The moulded hood of a floor robot has a raised band along each shoulder, and the left one gets a soft trim strip. Datum: x from the middle, y rearward from the drive axle, z from the floor.

- The hood's surface is a cubic B-spline on control rows (between its ends it passes near them, not through them) of y / crown height / fall at x = 200 / shoulder x / rise outboard of the shoulder: -360/527/17/104/0, -300/554/17/116/1, -240/579/19/136/5, -170/601/20/156/4, -100/617/7/172/1, -30/622/4/180/0. The rise builds up over the last 16 mm before the shoulder.
- The strip lies outboard of the shoulder, between y = -290 and -90, and follows the hood's surface.
- No load but hands and passing cartons.
- 1,500 a year.

The band curves both ways, but gently: lengthwise it is nowhere tighter than a radius of about 300 mm. A flat strip of soft elastomer, 1.8 mm thick, would bend onto it with 0.9 / 300 = 0.3% strain in its faces and hardly any stretch, so it would lie down too. The fit alone doesn't call for a mould, and a strip cut from sheet should be priced before one is ordered. This one is moulded to the surface in thermoplastic elastomer: its underside is the hood's own surface, and its top follows 1.8 mm above. It can be bonded down without strain, and the soft material makes up for small errors in the hood.

Seen from above it is a slim four-sided shape with corners of 2 mm radius. It runs from x = 136 to 152 at the front, y = -285, to x = 180 to 198 at the rear, y = -100. The shoulder lies at about x = 122 and 171 there. The whole strip is therefore on the raised band, and its inner edge doesn't have to bridge the step.

The part in CadQuery (millimetres):

```python
"""Left strip."""

import math
import cadquery as cq

FAR = 700  # an outline is drawn out so far, well past the hood's surface

TOP_ROWS = [(-360, 527, 17, 104, 0), (-300, 554, 17, 116, 1), (-240, 579, 19, 136, 5), (-170, 601, 20, 156, 4), (-100, 617, 7, 172, 1), (-30, 622, 4, 180, 0),
            (80, 616, 4, 180, 0), (200, 611, 4, 180, 0), (380, 606, 3, 180, 0), (560, 602, 3, 180, 0)]
SHOULDER_W = 16


def blend(points, t):
    """The point at t on the cubic B-spline of these control points; it passes through both ends."""
    ring = [[2 * a - b for a, b in zip(points[0], points[1])], *points, [2 * a - b for a, b in zip(points[-1], points[-2])]]
    k = max(0, min(int(t), len(ring) - 4))
    u = t - k
    weights = ((1 - u) ** 3, 3 * u ** 3 - 6 * u * u + 4, -3 * u ** 3 + 3 * u * u + 3 * u + 1, u ** 3)
    return [sum(w * v for w, v in zip(weights, column)) / 6 for column in zip(*ring[k:k + 4])]


def top_z(x, row):
    y, z, fall, shoulder, rise = row
    s = min(max((abs(x) - shoulder) / SHOULDER_W + 1, 0), 1)
    return z - fall * (x / 200) ** 2 + rise * s * s * (3 - 2 * s)


def top_stations(shoulder):
    """Places across the top, close together at the two shoulders."""
    half = [shoulder / 2 - 15, *(shoulder + SHOULDER_W * k for k in (-2.4, -1.5, -1, -0.5, 0, 0.5, 1.4)), shoulder / 2 + 155, 290]
    return [*(-x for x in half[::-1]), 0, *half]


def crown(depth):
    """All that lies depth under the surface of the hood and of the cover behind it; a negative depth reaches above the surface."""
    sections = []
    for v in range(2 * len(TOP_ROWS) - 1):
        row, ahead, behind = (blend(TOP_ROWS, v / 2 + step) for step in (0, -0.01, 0.01))
        sink = depth * math.hypot(1, (behind[1] - ahead[1]) / (behind[0] - ahead[0]))
        points = [cq.Vector(x, row[0], top_z(x, row) - sink) for x in top_stations(row[3])]
        corners = [points[-1], cq.Vector(points[-1].x, row[0], 490 - depth), cq.Vector(points[0].x, row[0], 490 - depth), points[0]]
        top = cq.Edge.makeSpline(points, parameters=top_stations(150))
        sides = [cq.Edge.makeLine(a, b) for a, b in zip(corners, corners[1:])]
        sections.append(cq.Wire.assembleEdges([top, *sides]))
    return cq.Workplane(obj=cq.Solid.makeLoft(sections))


STRIP = [(136, -285), (152, -285), (198, -100), (180, -100)]
STRIP_T = 1.8


def make_left_strip():
    return (
        cq.Workplane("XY", origin=(0, 0, 500))
        .polyline(STRIP)
        .close()
        .extrude(FAR - 500)
        .edges("|Z")
        .fillet(2)
        .intersect(crown(-STRIP_T))
        .cut(crown(0))
    )


result = make_left_strip()
```
